Two of these equal pieces close round a 25.4 mm post and wedge a shelf's corner ring onto it, at a height the user chooses without tools. The post has ring grooves 0.5 mm deep, of 0.75 mm radius, every 25.4 mm; the ring is 40 mm high, with a conical bore that narrows from 30 mm at its lower end to 28 mm at the top, and that lower end sits 20 mm below the groove in use. Each piece passes 340 N downwards from ring to post, or 680 N when an uneven floor leaves the load on two posts, must stay on the post by itself until the ring arrives, and works in a damp-wiped kitchen store; 80,000 are needed a year.

ABS injection moulding suits 80,000 small pieces that must flex a little. The mould opens square to the split.

The outside follows the ring's 1:40 taper and is 0.04 mm larger on diameter, so the ring seats tight. The wall runs from 2.3 mm at the bottom to 1.3 mm at the top. A bead 0.5 mm deep fills the groove over 160°; 680 N on its 17.4 mm² would give 39 MPa, near the yield of ABS, if the squeezed sleeve's friction on the post took none of it; this needs a load test.

The split faces stay 0.6 mm apart, so the wedge squeezes the post and not the other half. Two tongues, 12 mm wide and at different heights, reach 2.4 mm past the post's centre. They narrow the mouth to 24.9 mm, which clips the piece lightly onto the post. Each tongue lies in a notch of the opposite half with 0.3 mm play a side. Because tongues and notches are placed diagonally, one mould makes both halves.

The part in CadQuery (millimetres):

```python
"""Sleeve half. Half of a tapered bush. Its two tongues clip round the post and lie in the notches of the other half."""

import cadquery as cq

POST_D = 25.4
GROOVE_R = 0.75
GROOVE_DEPTH = 0.5
COLLAR_D = 35
TAPER = 1 / 40  # a side, on collar and sleeve
COLLAR_WALL = 2.5
SLEEVE_H = 41
WEDGE_TIGHT = 0.04  # on the diameter, once the shelf is knocked home
BEAD_Z, BEAD_ARC = 20, 160  # bead above the sleeve's wide end
SPLIT_GAP = 0.6  # stays open, so that the wedge grips the post
TONGUE_W, TONGUE_L, TONGUE_ZS, TONGUE_PLAY = 12, 2.4, (10, 30), 0.3


def collar_r(z):
    return COLLAR_D / 2 - TAPER * z


def sleeve_r(z):
    return collar_r(z) - COLLAR_WALL + WEDGE_TIGHT / 2


tongues = list(zip((POST_D / 2, -POST_D / 2), TONGUE_ZS))

sleeve = (
    cq.Workplane("YZ")
    .polyline(
        [
            (-POST_D / 2, 0),
            (-sleeve_r(0), 0),
            (-sleeve_r(SLEEVE_H), SLEEVE_H),
            (-POST_D / 2, SLEEVE_H),
        ]
    )
    .close()
    .revolve(360, (0, 0, 0), (0, 1, 0))
)

# split face, leaving the tongues
split_face = cq.Workplane("XZ", origin=(0, SPLIT_GAP / 2, 0))
tongue_blocks = (
    split_face.pushPoints(tongues)
    .rect(POST_D / 2, TONGUE_W)
    .extrude(TONGUE_L + SPLIT_GAP / 2)
)
other_side = (
    split_face.moveTo(0, SLEEVE_H / 2)
    .rect(COLLAR_D, SLEEVE_H)
    .extrude(COLLAR_D)
    .cut(tongue_blocks)
)

# notches
notches = (
    cq.Workplane("XZ")
    .pushPoints([(-x, z) for x, z in tongues])
    .box(POST_D / 2, TONGUE_W + 2 * TONGUE_PLAY, 2 * (TONGUE_L + SPLIT_GAP))
)

# bead for the post's groove
bead_r = POST_D / 2 - GROOVE_DEPTH + GROOVE_R
bead = (
    cq.Workplane("XZ")
    .moveTo(bead_r, BEAD_Z - GROOVE_R)
    .threePointArc((bead_r - GROOVE_R, BEAD_Z), (bead_r, BEAD_Z + GROOVE_R))
    .close()
    .revolve(BEAD_ARC, (0, 0, 0), (0, 1, 0))
    .rotate((0, 0, 0), (0, 0, 1), 90 - BEAD_ARC / 2)
)

result = sleeve.cut(other_side).cut(notches).union(bead)
```
